A floor scrubber's wheel frame rocks under its chassis on two of these, one each side. Distances run outward from the frame plate's outer face.

- Frame plate: −8 to 0, with a reamed 20.00 mm hole. The pin must not turn or creep in it.
- Chassis hanger: 1.4 to 9.4, with a polymer bush of 20.08 mm bore, 8 mm long; its flange reaches in to 0.4. This is where the motion is, 11° in all.
- A turning wheel rim passes at 15.
- A motor's flange stands at −13.
- Load: 540 N across the pin, 1,600 N at thresholds.
- Splashed with detergent; a workshop must be able to take it out.
- 800 a year.

The pin has to be tight in the steel and free in the polymer. One diameter does both: 20.02 mm presses into the 20.00 mm hole and leaves 0.06 mm of play in the bush.

It is turned from 303 stainless, which cuts well and withstands the detergent under the bush, where paint would wear off. The bush sees 540/(20 × 8) = 3.4 MPa. At 1,600 N the bending at the plate's face is 1,600 × 5.4 mm = 8.6 N m, or 11 MPa in a solid 20 mm section, so the bush sets the diameter, not the pin.

A 28 × 3 mm head stops it outside and ends at 12.6, 2.4 mm short of the wheel. Inside, a 1.3 mm groove takes a standard circlip, so the press fit is not the only thing that holds it. The end stands 4 mm out of the plate, 1 mm short of the motor, with a 0.5 mm lead-in to find the hole.

That lead-in serves only the tail beyond the groove; the press fit begins behind it. Left sharp, the shank's own edge at the groove would stand 0.01 mm proud of the hole all round and could shave the hole on the way in, as a full-size tail's inner edge could on the way out. So the tail is turned down to 19.9 mm and slips through, which still leaves the circlip a shoulder 0.45 mm high. The shank's edge has a 0.2 mm lead-in, which ends flush with the plate's inner face, so the pin grips over the plate's full 8 mm.

The part in CadQuery (millimetres):

```python
"""Pivot pin. Pressed into the frame plate, through the hanger's bush. z = 0 is under the head, 9.6 outside the plate's outer face; the shank points inward, to -z."""

import cadquery as cq

LEAD_IN = 0.5
JOURNAL_GRIP = 0.01
HEAVY_PLATE = 8
PLAY = 0.4
CIRCLIP_GROOVE = (19, 1.3)  # DIN 471 on 20 mm
PIVOT_BUSH = (20, 23, 30, HEAVY_PLATE)
PIVOT_HEAD = (28, 3)
PIVOT_TAIL, PRESS_LEAD = 19.9, 0.2  # the tail slips through the plate's hole; the shank's edge leads the press fit into it

GROOVES = {8: (6, 0.75), 12: (9, 1.15), 20: CIRCLIP_GROOVE}  # diameter and width
PIVOT_GRIP = 2 * HEAVY_PLATE + 1 + 2 * PLAY
grip = PIVOT_GRIP
size = PIVOT_BUSH[0]
head = PIVOT_HEAD
play = -2 * JOURNAL_GRIP

d, (groove_d, wide) = size - play, GROOVES[size]
far = grip + wide

# half section: radius and z
section = [
    (0, -far - 2.5),
    (PIVOT_TAIL / 2 - LEAD_IN, -far - 2.5),
    (PIVOT_TAIL / 2, -far - 2.5 + LEAD_IN),
    (PIVOT_TAIL / 2, -far),
    (groove_d / 2, -far),
    (groove_d / 2, -grip),
    (d / 2 - PRESS_LEAD, -grip),
    (d / 2, PRESS_LEAD - grip),
    (d / 2, 0),
    (head[0] / 2, 0),
    (head[0] / 2, head[1] - LEAD_IN),
    (head[0] / 2 - LEAD_IN, head[1]),
    (0, head[1]),
]

result = cq.Workplane("XZ").polyline(section).close().revolve(360, (0, 0, 0), (0, 1, 0))
```
